- Driven wheel of the first reduction in a motor winch worn between the shoulder blades. It runs near the wearer's ears and should be quiet.
- Pinion: steel, 14 teeth, module 0.7, 20 degrees, profile shift +0.3, 9.5 wide.
- Shaft centres 30.8 mm; ratio about 5.3:1.
- Pinion speed up to 10,000 rpm, torque 0.2 N·m rated and up to 0.31 N·m, where the motor trips.
- Hub: knurled seat of 14.08 mm, 7.4 long, ending at a 17 mm flange.
- Case wall 27 mm from the wheel's axis.
- Runs in grease. 500 a year.

Steel on steel at 5 m/s would whine, so I make this wheel of acetal, if the teeth can stand it. The load is 0.31 N·m / 4.9 mm = 63 N. Over a 7.4 mm face at module 0.7 that comes to about 28 MPa at the root. Each tooth is loaded once a turn, so fatigue decides and not yield: greased acetal teeth stand about 30 MPa for ten million turns. The peak is just under that, and the rated 0.2 N·m gives only 18 MPa, so acetal will do.

74 teeth give 5.29:1, and 0.7 × (14 + 74) / 2 is just the 30.8 mm asked. The pinion's shift of +0.3 needs -0.3 here to keep those centres. The tips then reach 26.4 mm from the axis and clear the case. The pinion is wider than the wheel, so the whole face carries.

The bore is a plain 14 mm, pressed on the knurl. 1.64 N·m puts 0.7 MPa of shear on it. The blank is turned and the teeth are hobbed, which needs no mould.

CAD program (build123d, mm):

```python
"""First wheel. Its axis is Z, and Z = 0 is level with the middle of the winch's drum; the hub's flange meets the face at Z = -39."""

import math
from build123d import *

SIDES = (1, -1)  # the two flanks of a tooth
MODULE = 0.7
WHEEL_TEETH = 74
SHIFT = 0.3
BACKLASH = 0.05
WHEEL_Z = -46.4
WHEEL_W = 7.4
WHEEL_BORE = 14


def cos(degrees):
    return math.cos(math.radians(degrees))


def tan(degrees):
    return math.tan(math.radians(degrees))


def gear_outline(teeth, shift):
    """Involute teeth of 20 degrees, one of them centred on +X."""
    pitch = MODULE * teeth / 2
    base, tip, root = pitch * cos(20), pitch + MODULE * (1 + shift), pitch - MODULE * (1.25 - shift)
    involute = lambda r: math.tan(a := math.acos(min(base / r, 1))) - a
    half = lambda r: (MODULE * (math.pi / 2 + 2 * shift * tan(20)) - BACKLASH) / (2 * pitch) + involute(pitch) - involute(r)
    start = max(base, root)
    radii = [start + (tip - start) * f for f in (0, 0.15, 0.4, 0.7, 1)]
    polar = lambda r, a: (r * math.cos(a), r * math.sin(a))
    edges = []
    for k in range(teeth):
        middle, step = 2 * math.pi * k / teeth, 2 * math.pi / teeth
        for way in SIDES:
            edges.append(Edge.make_spline([polar(r, middle + way * half(r)) for r in radii]))
            if root < base:
                edges.append(Edge.make_line(polar(root, middle + way * half(base)), polar(base, middle + way * half(base))))
        edges.append(Edge.make_three_point_arc(*[polar(tip, middle + way * half(tip)) for way in (-1, 0, 1)]))
        edges.append(Edge.make_three_point_arc(polar(root, middle + half(start)), polar(root, middle + step / 2), polar(root, middle + step - half(start))))
    return Face(Wire.combine(edges)[0])


with BuildPart() as wheel:
    with BuildSketch(Plane.XY.offset(WHEEL_Z)):
        add(gear_outline(WHEEL_TEETH, -SHIFT))
        Circle(WHEEL_BORE / 2, mode=Mode.SUBTRACT)
    extrude(amount=WHEEL_W)

result = wheel.part
```
